Below a premium wall lamp, at least 250 mm of the mains cord should be out of sight behind something slim, straight and mirror bright. The cord is 6.4 mm across and is threaded through from below. At the top, a brass collar under the lamp offers a socket 10.1 mm in diameter and 9 mm deep, measured up from its lower face, with a 7 mm bore continuing above; nothing holds the lower end. The cord may be tugged sideways there by hand. The room is dry, and 4,000 lamps are built a year.

A plain tube does this with the least to see. It is C360 brass, 10 mm outside to fit the collar, and 7 mm inside, which leaves the cord 0.3 mm all round and matches the collar's bore. It is soft-soldered into the collar, which does not anneal it as brazing would, and then chromed.

The length is 299 mm: 9 mm in the socket and 290 mm showing. The tube is sawn and faced. Its bore is chamfered 0.5 mm at both ends, so that the cord does not catch at the lower one and either end can go up, and its outer edges are broken by 0.3 mm. In the collar the upper chamfer leaves a groove 0.5 mm deep, and the cord's end may need a twist to pass its top edge.

The free lower end is its weakness. A sideways pull of 80 N there gives 23 N m at the collar, on a section modulus of 75 mm³: about 310 MPa, roughly where half-hard brass yields. A hard tug will therefore bend it. A wall clip would prevent that, but would be in view.

The model, in FreeCAD:

```python
"""Cord cover."""

import FreeCAD as App
import Part
from FreeCAD import Vector

LAMP_BORE = 7
EDGE = 0.3  # broken edges
EASE = 0.5  # chamfer on the bore's mouths, which the cord passes
COVER_D = 10
COVER_SHOWN = 290
COVER_IN = 9
COVER_L = COVER_SHOWN + COVER_IN

d = COVER_D
inside = LAMP_BORE
length = COVER_L

# The bore opens out by EASE at both ends
profile = [
    (inside / 2 + EASE, 0),
    (inside / 2, EASE),
    (inside / 2, length - EASE),
    (inside / 2 + EASE, length),
    (d / 2 - EDGE, length),
    (d / 2, length - EDGE),
    (d / 2, EDGE),
    (d / 2 - EDGE, 0),
]
points = [Vector(r, 0, z) for r, z in profile]
wall = Part.Face(Part.makePolygon(points + points[:1]))

result = wall.revolve(Vector(0, 0, 0), Vector(0, 0, 1), 360)
Part.show(result)
```
